Joins a leaf blower's grip to its blowing pipe. The user slides it along the pipe to suit the arm, then fixes it; it must neither slip nor roll.

Axes from the pipe's centre: x forward along the pipe, y up, z right.
- Pipe: 76 mm across. A rib along its top is 3 mm high, 9 mm wide at the foot and 6 mm at the crest. It guides the part over the first 120 mm of its 161 mm of travel forward, and ends there.
- To be fitted, the part must pass two pins on the pipe, 2.4 mm high and 9 mm thick: one on the right, 12° above the horizontal, and one opposite.
- The grip is two shells that close round a core. Their pocket is 18.2 mm along x and 14.2 mm along z, leans 12° forward and starts at (−8.5, 48). From 23 mm up it keeps that size; below, it widens sideways. A 3.5 mm screw joins the shells through the core at (0, 88), inside the shells' own bosses, which are about 8.2 mm across and meet in the core's middle.

The grip takes 60 N sideways at (21, 148). Outdoors, 30,000 a year.

The part is a clamp ring and a post in one injection moulding of PA6-GF30, stiff and strong enough for both.

The ring is 28 mm wide, with a 76 mm bore and a 6 mm slit at the bottom. An M6 screw and nut across the slit draw it tight. A groove at the top runs on the pipe's rib and stops it from rolling; past the rib's end only the clamp does. Two more grooves pass the pins with 0.3 mm to spare, and the ring swells outward there to keep its wall. It swells over the rib's groove too, to 45 mm from the pipe's centre across its full width, which leaves 3.7 mm. Without this swell the wall ahead of the post is only 2.2 mm, and it runs out to nothing at the front rim, where the mould won't fill well and the tightened ring can crack.

The post is 72 mm long, 18 mm wide and 14 mm thick. Pockets from both sides core it out, leaving side walls of 3.4 to 4.2 mm and a thin web, so it cools evenly. At its weakest place, 23 mm up, the load acts 81 mm higher: 60 × 81/274 = 18 MPa. Below that the bending grows, so the post flares sideways toward the ring, as the shells' pocket allows.

The model, in CadQuery:

```python
"""Handle holder."""

import math
import cadquery as cq


def both(half):
    """An outline of corners (x, y, radius), anticlockwise, from its right half."""
    return half + [(-x, y, r) for x, y, r in reversed(half)]


def rect(x0, y0, x1, y1, r=0):
    return [(x0, y0, r), (x1, y0, r), (x1, y1, r), (x0, y1, r)]


def polar(r, angle):
    return r * math.cos(math.radians(angle)), r * math.sin(math.radians(angle))


M6_CLEAR = 6.6
PIPE_R = 38
TWIST = 78
HOLDER_W = 28
GRIP_AT = (-4, 8, 0)
HANDLE_SCREWS = [(48, 246), (77, 219), (34, 159), (4, 80)]
POST_LEAN, POST_L, POST_Z, POST_FLARE = 12, 72, 7, 6
POST_AT = (-4.5, 40, 0)
PINCH_Y, PINCH_Z, PINCH_SEAT = -62, 20, 6.5


def outline(points, inset=0, plane="XY"):
    """A closed wire through corners (x, y, radius), drawn in by inset."""
    spots, arcs = [cq.Vector(x, y) for x, y, _ in points], []
    for k, (_, _, r) in enumerate(points):
        a = (spots[k] - spots[k - 1]).normalized()
        b = (spots[(k + 1) % len(spots)] - spots[k]).normalized()
        turn = math.atan2(a.cross(b).z, a.dot(b))
        corner = spots[k] + cq.Vector(-a.y - b.y, a.x + b.x) * (inset / (1 + a.dot(b)))
        run = max(r - inset * math.copysign(1, turn), 0) * math.tan(abs(turn) / 2) if r else 0
        arcs.append((corner - a * run, corner + b * run, run))
    wire = cq.Workplane(plane).moveTo(arcs[-1][1].x, arcs[-1][1].y)
    for start, end, run in arcs:
        wire = wire.lineTo(start.x, start.y)
        if run:
            wire = wire.tangentArcPoint((end.x, end.y), relative=False)
    return wire.close()


def prism(points, z0, z1, draft=1, edge=0):
    """An outline at z0 that narrows by its draft toward z1, where its rim is rounded."""
    high = abs(z1 - z0)
    if draft:
        top = outline(points, high * math.tan(math.radians(draft))).val().moved(cq.Location((0, 0, high)))
        solid = cq.Workplane(obj=cq.Solid.makeLoft([outline(points).val(), top], True))
    else:
        solid = outline(points).extrude(high)
    if edge > 0:
        solid = solid.faces(">Z").edges().fillet(edge)
    if z1 < z0:
        solid = solid.mirror("XY")
    return solid.translate((0, 0, z0))


def pin(d, z0, z1, at=(0, 0), draft=1):
    """A boss or hole of diameter d at z0, that narrows by its draft toward z1."""
    high = abs(z1 - z0)
    top = d / 2 - high * math.tan(math.radians(draft))
    return cq.Workplane(obj=cq.Solid.makeCone(d / 2, top, high, cq.Vector(*at, z0), cq.Vector(0, 0, z1 - z0)))


def turned(points):
    """A section of corners (r, z) or (r, z, radius), turned about z."""
    return outline([(*p, 0)[:3] for p in points], plane="XZ").revolve(360, (0, 0, 0), (0, 1, 0))


def on_post(part):
    return part.rotate((0, 0, 0), (0, 0, 1), -POST_LEAN).translate(POST_AT)


def on_pipe(part, angle=0):
    """Turn a part about z, then lay its z axis along the pipe, on x."""
    return part.rotate((0, 0, 0), (0, 0, 1), angle).rotate((0, 0, 0), (0, 1, 0), 90)


def post_room():
    """How far the post reaches to one side: it flares toward the ring."""
    return (
        cq.Workplane("YZ")
        .polyline([(-15, -1), (POST_L, -1), (POST_L, POST_Z), (23, POST_Z), (-15, POST_Z + POST_FLARE)])
        .close()
        .extrude(30, both=True)
    )


def hexagon(flats, z0, z1, draft=0):
    return prism([(*polar(flats / math.sqrt(3), 60 * k), 0) for k in range(6)], z0, z1, draft)


half = HOLDER_W / 2
post = [(-4.5, -11, 0), (12, -11, 0), (9, 6, 8), (9, POST_L, 2.5), (-9, POST_L - 18 * math.tan(math.radians(POST_LEAN)), 2.5), (-9, 0, 5)]
pockets = [
    [(-2.4, -5.2, 1), (7, -6, 1), (4.8, 15, 1), (-4.8, 15, 1), (-4.8, 1, 3)],
    rect(-4.8, 18, 4.8, 37.5, 1),
    rect(-5.6, 44.3, 5.6, 66.5, 1),
]

holder = cq.Workplane("XY")
for side in (1, -1):
    flare = on_post(prism(post, 0, POST_Z + POST_FLARE).intersect(post_room()))
    if side < 0:
        flare = flare.mirror("XY")
    holder = holder.union(flare.translate(GRIP_AT))
    holder = holder.union(prism(both([(9.6, PINCH_Y - 10.5, 9), (12.5, -30, 0)]), 0, side * PINCH_Z, 1.5, edge=2))

    boss = pin(13, 0, side * (POST_Z + 2), HANDLE_SCREWS[-1])
    for pocket in pockets:
        room = on_post(prism(pocket, side * (POST_Z + POST_FLARE), side * 1.6)).cut(boss)
        holder = holder.cut(room.translate(GRIP_AT))

    seat = pin(17.5, 0, PINCH_Z + 2) if side > 0 else hexagon(15, 0, -PINCH_Z - 2, 0.7)  # round the screw's head, round the nut
    room = prism(rect(-8.3, PINCH_Y + 3, 8.3, -29, 1), side * (PINCH_Z + 1), side * 5.8, 1)
    holder = holder.cut(room.cut(seat.translate((0, PINCH_Y, 0))))

ring = turned([(0, -half), (PIPE_R + 3.5, 0.6 - half, 1), (PIPE_R + 5.5, -6, 6), (PIPE_R + 5.5, 6, 6), (PIPE_R + 3.5, half - 0.6, 1), (0, half)])
holder = holder.union(on_pipe(ring))
swell = turned([(0, 1.2 - half), (14.3, 1.5 - half, 1), (16, -6, 6), (16, 6, 6), (14.3, half - 1.5, 1), (0, half - 1.2)])  # over the pins' grooves
for a in (0, 180):
    holder = holder.union(on_pipe(swell.translate((0, PIPE_R - 8.5, 0)), TWIST + a))
rib_swell = turned([(0, 0.7 - half), (16, 0.7 - half, 1), (16, half - 0.7, 1), (0, half - 0.7)])  # over the rib's groove, at full height out to the rims
holder = holder.union(on_pipe(rib_swell.translate((0, PIPE_R - 9, 0))))

holder = holder.cut(cq.Workplane("YZ").circle(PIPE_R).extrude(half + 1, both=True))
holder = holder.cut(cq.Workplane("XY", origin=(0, -60, 0)).box(40, 60, 6))
holder = holder.cut(on_pipe(prism(both([(7.3, PIPE_R - 5, 0), (3.2, PIPE_R + 3.3, 2.2)]), -20, 20, 0)))  # runs on the pipe's rib
for a in (0, 180):
    holder = holder.cut(on_pipe(prism(both([(7.3, PIPE_R - 3, 0), (3.2, PIPE_R + 2.7, 1)]), -20, 20, 0), TWIST + a))  # pass the pins

holder = holder.cut(pin(13.4, PINCH_Z + 1, PINCH_SEAT, (0, PINCH_Y)))
holder = holder.cut(hexagon(10.5, -PINCH_Z - 1, -PINCH_SEAT, 0.7).translate((0, PINCH_Y, 0)))
for side in (1, -1):
    holder = holder.cut(pin(M6_CLEAR, side * 8, side * 2, (0, PINCH_Y)))
    holder = holder.cut(pin(8.5, side * (POST_Z + 1), 0, HANDLE_SCREWS[-1]).translate(GRIP_AT))

result = holder
```
